This fitting anchors the tuning screws of both heads on a snare drum's wall. Ten to a drum, 30,000 a year.

Datum: the middle of its flat seat, on a 1.5 mm saddle with two 9.2 mm holes. The shell behind is 3 mm thick with 8.5 mm holes, 25 mm apart along the drum. M4 screws come from inside and reach 9.4 mm outward from the shell's inner face; their washers must clamp the shell.

The tuning screws run along the drum, 14.5 mm above the seat, one from each end. Each has a loose steel nut: a flange 10 mm square and 2 thick, and an 8.5 mm barrel, 13 long, that points outward. The flange pulls outward at 40.5 mm from the middle, and must not turn. A rubber block 14.7 mm long sits behind it. The hoops' edges are 70 mm from the middle.

Each nut pulls up to 1,000 N. Normally the two oppose each other, but one head may be off. It must look good.

A hollow, visible shape in these numbers is a job for zinc die casting, chromed. The back is open, so one pull of the die forms the whole hollow.

The body is 88 x 17 x 22.3 mm, waisted in the middle, where no nut needs room. At each end is a pocket 17.6 mm long. The 15 mm nut drops in from behind and slides out through a 9 mm hole. The pocket is about 11 mm wide at the nut, so the square flange can't turn. The flange bears on the end wall with 1,000 / 34 mm² = 29 MPa.

Two 8 mm spigots pass saddle and shell, and end 0.7 mm short of the shell's inside, so that the washers clamp the wall. They are tapped M4, and 8.7 mm of screw goes in. With one head off, and one spigot taking all, its root sees 1,000 x 2.65 / 49.7 mm³ = 53 MPa. Ribs tie the screw bosses to the walls.

The model, in FreeCAD:

```python
"""Lug."""

from math import radians, tan

import FreeCAD as App
import Part
from FreeCAD import Vector

DRAFT, ROOT = 1.5, 0.4  # of the castings: draft, and radius of inside corners
SHELL_R = 176
WALL = 3
MOUNT_PITCH = 25
ROD_R = 192
GASKET = 1.5
SEAT_R = SHELL_R + GASKET
LUG_W, LUG_L, LUG_H, LUG_CORNER, LUG_DRAFT, LUG_WALL = 17, 88, 22.3, 5, 3, 2.3
WAIST_R, WAIST_H, WAIST_BLEND, LUG_ROUND = 24, 11, 8, 3
LUG_AXIS = ROD_R - SEAT_R
POCKET_W, POCKET_L, POCKET_H, POCKET_END = 11.8, 17.6, 19.9, 41
SPIGOT_H = GASKET + WALL - 0.7  # ends short of the inside, so that screw and washer clamp the shell
SPIGOT_D, SPIGOT_DRAFT, MOUNT_THREAD, MOUNT_DRILL = 8, 1, 10, 12
BOSS_D, CROSS_RIB, LONG_RIB = 9, 4, 2
NUT_HOLE = 9

ORIGIN, X_AXIS, Y_AXIS, Z_AXIS = Vector(0, 0, 0), Vector(1, 0, 0), Vector(0, 1, 0), Vector(0, 0, 1)


def make_pair(part, y):
    """The part at y and at -y."""
    return part.translated(Vector(0, y, 0)).fuse(part.translated(Vector(0, -y, 0)))


def make_bar(width, length, height, draft):
    """A bar along y on z = 0, with drafted sides and upright ends."""
    bottom = width / 2
    top = bottom - height * tan(radians(draft))
    y = -length / 2
    section = Part.makePolygon([
        Vector(-bottom, y, 0),
        Vector(bottom, y, 0),
        Vector(top, y, height),
        Vector(-top, y, height),
        Vector(-bottom, y, 0),
    ])
    return Part.Face(section).extrude(Vector(0, length, 0))


def make_block(width, length, height, corner, draft):
    """A block on z = 0 with round corners, drafted on all sides."""
    x, y = width / 2 - corner, length / 2 - corner
    top_corner = corner - height * tan(radians(draft))
    parts = [make_bar(length, 2 * x, height, draft).rotated(ORIGIN, Z_AXIS, 90)]
    for angle, cx, cy in [(0, x, y), (90, -x, y), (180, -x, -y), (270, x, -y)]:
        quarter = Part.makeCone(corner, top_corner, height, ORIGIN, Z_AXIS, 90)
        parts.append(quarter.rotated(ORIGIN, Z_AXIS, angle).translated(Vector(cx, cy, 0)))
    return make_bar(width, 2 * y, height, draft).multiFuse(parts).removeSplitter()


def make_tapped(d, pitch, thread, drilled):
    """A blind tapped hole that runs up from z = 0."""
    core = (d - pitch) / 2
    section = Part.makePolygon([
        Vector(0, 0, 0),
        Vector(d / 2, 0, 0),
        Vector(d / 2, 0, thread),
        Vector(core, 0, thread),
        Vector(core, 0, drilled),
        Vector(0, 0, drilled + 0.6 * core),
        Vector(0, 0, 0),
    ])
    return Part.Face(section).revolve(ORIGIN, Z_AXIS, 360)


def make_spigots():
    """Two spigots that pass the gasket and enter the shell; they hang from z = 0."""
    root = SPIGOT_D / 2 + SPIGOT_H * tan(radians(SPIGOT_DRAFT))
    spigot = Part.makeCone(SPIGOT_D / 2, root, SPIGOT_H, Vector(0, 0, -SPIGOT_H))
    spigot = spigot.fuse(Part.makeCylinder(BOSS_D / 2, 1))
    edges = [e for e in spigot.Edges if isinstance(e.Curve, Part.Circle) and abs(e.Curve.Radius - root) < 1e-4]
    return make_pair(spigot.makeFillet(ROOT, edges), MOUNT_PITCH / 2)


def make_cores(width, length, height, corner):
    """The hollow behind the spigots, less their bosses and the ribs that tie these to the walls and to each other."""
    cross_rib = make_bar(CROSS_RIB, width + 2, height, -DRAFT).rotated(ORIGIN, Z_AXIS, 90)
    long_rib = make_bar(LONG_RIB, MOUNT_PITCH, height, -DRAFT)
    boss = Part.makeCone(BOSS_D / 2, BOSS_D / 2 + height * tan(radians(SPIGOT_DRAFT)), height)
    cores = (
        make_block(width, length, height, corner, DRAFT)
        .cut(make_pair(cross_rib, MOUNT_PITCH / 2))
        .cut(long_rib)
        .cut(make_pair(boss, MOUNT_PITCH / 2))
        .removeSplitter()
    )
    edges = [
        e for e in cores.Edges
        if e.BoundBox.ZLength > 1 and abs(abs(e.CenterOfMass.y) - MOUNT_PITCH / 2) < BOSS_D / 2 + 0.2
    ]
    return cores.makeFillet(0.6, edges)


def mount_holes(seat, machined):
    """The two holes in the spigots: tapped M4, or as cored."""
    if machined:
        hole = make_tapped(4, 0.7, MOUNT_THREAD, MOUNT_DRILL)
    else:
        hole = Part.makeCone(1.6, 1.2, MOUNT_DRILL)
    return make_pair(hole.translated(Vector(0, 0, seat - SPIGOT_H)), MOUNT_PITCH / 2)


def make_waist(radius):
    """The round that cuts the waist into the front of the lug, along x."""
    return Part.makeCylinder(radius, LUG_W, Vector(-LUG_W / 2, 0, WAIST_H + WAIST_R), X_AXIS)


machined = True

hollow = make_cores(POCKET_W, 2 * (POCKET_END - POCKET_L - 1.5), POCKET_H - 2, 1.5)
hollow = hollow.cut(make_waist(WAIST_R + LUG_WALL))
hollow = hollow.makeFillet(ROOT, [e for e in hollow.Edges if e.BoundBox.ZMin > 1])
# a pocket for each nut
pocket = make_block(POCKET_W, POCKET_L, POCKET_H, 1, DRAFT)
pocket = pocket.makeFillet(ROOT, [e for e in pocket.Edges if e.BoundBox.ZMin > POCKET_H - 0.01])
hollow = hollow.fuse(make_pair(pocket, POCKET_END - POCKET_L / 2))

lug = make_block(LUG_W, LUG_L, LUG_H, LUG_CORNER, LUG_DRAFT).cut(make_waist(WAIST_R))
edges = [e for e in lug.Edges if e.BoundBox.ZMin > LUG_H - 0.01 and abs(e.CenterOfMass.y) < WAIST_R]
lug = lug.makeFillet(WAIST_BLEND, edges)
flanks = [f for f in lug.Faces if f.BoundBox.ZMin < 1]
lug = lug.makeFillet(LUG_ROUND, [e for f in flanks for e in f.Edges if e.BoundBox.ZMin > 1])
lug = lug.cut(hollow).fuse(make_spigots()).removeSplitter().cut(mount_holes(0, machined))
if machined:
    nut_hole = Part.makeCylinder(NUT_HOLE / 2, 8, Vector(0, -4, LUG_AXIS), Y_AXIS)
    lug = lug.cut(make_pair(nut_hole, POCKET_END))

result = lug
Part.show(result)
```
